- Finger lever that clamps a camera slider's leg by drawing a rod.
- Datum: the axis of a barrel nut, 8 mm across and 10 mm long, which sits in the lever and holds an M4 rod pointing down.
- The lever bears on an acetal bed of 7.25 mm radius, whose lowest line is 9.1 mm below the datum when closed.
- Closed, the rod pulls 260 N, and the lever must stay shut by itself. Opening must let the rod out by 2.2 mm within 108°.
- It lies in a channel 14.7 mm wide at the head, narrowing to 13 mm toward the foot, and must not stand above the leg's face, 7.9 mm over the datum.
- A finger hollow is centred 46 mm from the datum.
- Closed, the blade rests on a pip in the channel, 28 mm from the datum toward the foot and 4.1 mm over it.
- Opened by one fingertip, outdoors.
- 20,000 a year.

The cam has a radius of 7.2 mm, and its centre lies 1.9 mm below and 0.3 mm behind the nut's axis. That offset puts the closed lever 9° past centre, so the pull keeps it shut. Turned 108°, it lets the rod out by 1.9 + 0.3 = 2.2 mm.

The lever reaches 42 mm from the nut's axis, so its tip ends over the finger hollow; with the cam it is 49.5 mm long. Opening should take about 16 N there, to be tested. The blade is 3.6 mm thick and is undercut to about 2 mm at the tip, which gives the nail something to lift. Its back lies 0.2 mm below the leg's face.

The rod swings from under the cam to behind it as the lever opens, so a 4.4 mm slot splits the head on those sides. A cheek of about 4.6 mm remains on each side to carry the nut.

A380 die casting gives cam, slot and tapered blade in one piece. Only the nut's hole is drilled and reamed, to 8.1 mm.

The part in FreeCAD (millimetres):

```python
"""Leg lever."""

import math
import FreeCAD as App
import Part
from FreeCAD import Vector

DRAFT_OUT = 1.5
LEG_T = 21
HUB_R = 14
CAM_ROOM = 8.6
LEVER_PIVOT, LEVER_HALF, LEVER_TIP_HALF, LEVER_LENGTH, LEVER_T = 13.1, 7.15, 6.5, 42, 3.6
LEVER_CAM_R, LEVER_CAM_AT, LEVER_SLOT, LEVER_DRAFT = 7.2, (-0.3, -1.9), 4.4, 1  # closes 9 degrees past centre
LEVER_CREST_X, LEVER_NECK_X = 13, 15
LEVER_UNDERCUT_X, LEVER_TIP_T = 32, 1.8
BARREL_HOLE_D = 8.1
LEVER_TOP = LEG_T - 0.2 - LEVER_PIVOT
FAR = 100


def polar(r, degrees, about=(0, 0)):
    return Vector(about[0] + r * math.cos(math.radians(degrees)), about[1] + r * math.sin(math.radians(degrees)), 0)


def arc(r, start, end, about=(0, 0)):
    return Part.Arc(polar(r, start, about), polar(r, (start + end) / 2, about), polar(r, end, about)).toShape()


def lever_side():
    """The lever as it looks from the side, drawn out across and beyond its tip."""
    (x, z), under = LEVER_CAM_AT, LEVER_TOP - LEVER_T
    sweep_angle = 2 * math.degrees(math.atan2(LEVER_TOP - z - LEVER_CAM_R, LEVER_CREST_X - x))
    back_end = polar(LEVER_CAM_R, 90 + sweep_angle, (x, z))
    back_r = (LEVER_CREST_X - back_end.x) / math.sin(math.radians(sweep_angle))

    # fillets where the neck leaves the cam and where it meets the blade
    r = 2
    slope = math.atan2(under - z, LEVER_NECK_X - (x + LEVER_CAM_R - 1))
    neck = math.degrees(slope)
    reach = (LEVER_CAM_R - 1) * math.sin(slope) + r
    root = neck - 90 + math.degrees(math.acos(reach / (LEVER_CAM_R + r)))
    root_at = polar(LEVER_CAM_R + r, root, (x, z))
    blade_at = Vector(LEVER_NECK_X + r * math.tan(slope / 2), under - r, 0)

    # the back rises from the cam in one sweep, the neck thins into the blade, and the tip is undercut for the finger
    edges = [
        arc(back_r, 90, 90 + sweep_angle, (LEVER_CREST_X, LEVER_TOP - back_r)),
        arc(LEVER_CAM_R, 90 + sweep_angle, 360 + root, (x, z)),
        arc(r, root + 180, neck + 90, root_at),
        Part.LineSegment(polar(r, neck + 90, root_at), polar(r, neck + 90, blade_at)).toShape(),
        arc(r, neck + 90, 90, blade_at),
    ]
    edges += Part.makePolygon([
        polar(r, 90, blade_at),
        Vector(LEVER_UNDERCUT_X, under, 0),
        Vector(LEVER_LENGTH + 1, LEVER_TOP - LEVER_TIP_T, 0),
        Vector(FAR, LEVER_TOP - LEVER_TIP_T, 0),
        Vector(FAR, LEVER_TOP, 0),
        Vector(LEVER_CREST_X, LEVER_TOP, 0),
    ]).Edges
    side = Part.Face(Part.Wire(edges))
    side.rotate(Vector(0, 0, 0), Vector(1, 0, 0), 90)
    side.translate(Vector(0, -2 * HUB_R, 0))
    return side.extrude(Vector(0, 4 * HUB_R, 0))


def lever_outline(inset, z):
    """The lever from above, drawn in by inset at height z."""
    lean = math.atan2(LEVER_HALF - LEVER_TIP_HALF, LEVER_LENGTH - CAM_ROOM)
    corner_r = LEVER_TIP_HALF - 1
    x = LEVER_LENGTH - corner_r
    y = LEVER_TIP_HALF - corner_r * (1 - math.sin(lean)) / math.cos(lean)
    r, turn = corner_r - inset, 90 - math.degrees(lean)
    half, shoulder = LEVER_HALF - inset, CAM_ROOM - inset * math.tan(lean / 2)
    edges = Part.makePolygon([
        polar(r, turn, (x, y)),
        Vector(shoulder, half, 0),
        Vector(-HUB_R + inset, half, 0),
        Vector(-HUB_R + inset, -half, 0),
        Vector(shoulder, -half, 0),
        polar(r, -turn, (x, -y)),
    ]).Edges
    edges += [
        arc(r, -turn, 0, (x, -y)),
        Part.LineSegment(polar(r, 0, (x, -y)), polar(r, 0, (x, y))).toShape(),
        arc(r, 0, turn, (x, y)),
    ]
    outline = Part.Wire(edges)
    outline.translate(Vector(0, 0, z))
    return outline


def slot_outline(r, z):
    end = LEVER_SLOT - 2 * HUB_R
    outline = Part.Wire([
        arc(r, -90, 90),
        Part.LineSegment(Vector(0, r, 0), Vector(end, r, 0)).toShape(),
        arc(r, 90, 270, (end, 0)),
        Part.LineSegment(Vector(end, -r, 0), Vector(0, -r, 0)).toShape(),
    ])
    outline.translate(Vector(0, 0, z))
    return outline


def lever_casting():
    bottom = LEVER_TOP - LEG_T
    inset = LEG_T * math.tan(math.radians(LEVER_DRAFT))
    body = Part.makeLoft([lever_outline(0, LEVER_TOP), lever_outline(inset, bottom)], True, True)
    body = body.common(lever_side())
    # slot for the draw screw
    spread = LEG_T * math.tan(math.radians(DRAFT_OUT))
    slot = Part.makeLoft([slot_outline(LEVER_SLOT / 2, LEVER_TOP), slot_outline(LEVER_SLOT / 2 + spread, bottom)], True, True)
    return body.cut(slot)


barrel_hole = Part.makeCylinder(BARREL_HOLE_D / 2, 2 * HUB_R, Vector(0, -HUB_R, 0), Vector(0, 1, 0))
lever = lever_casting().cut(barrel_hole)

result = lever
Part.show(result)
```
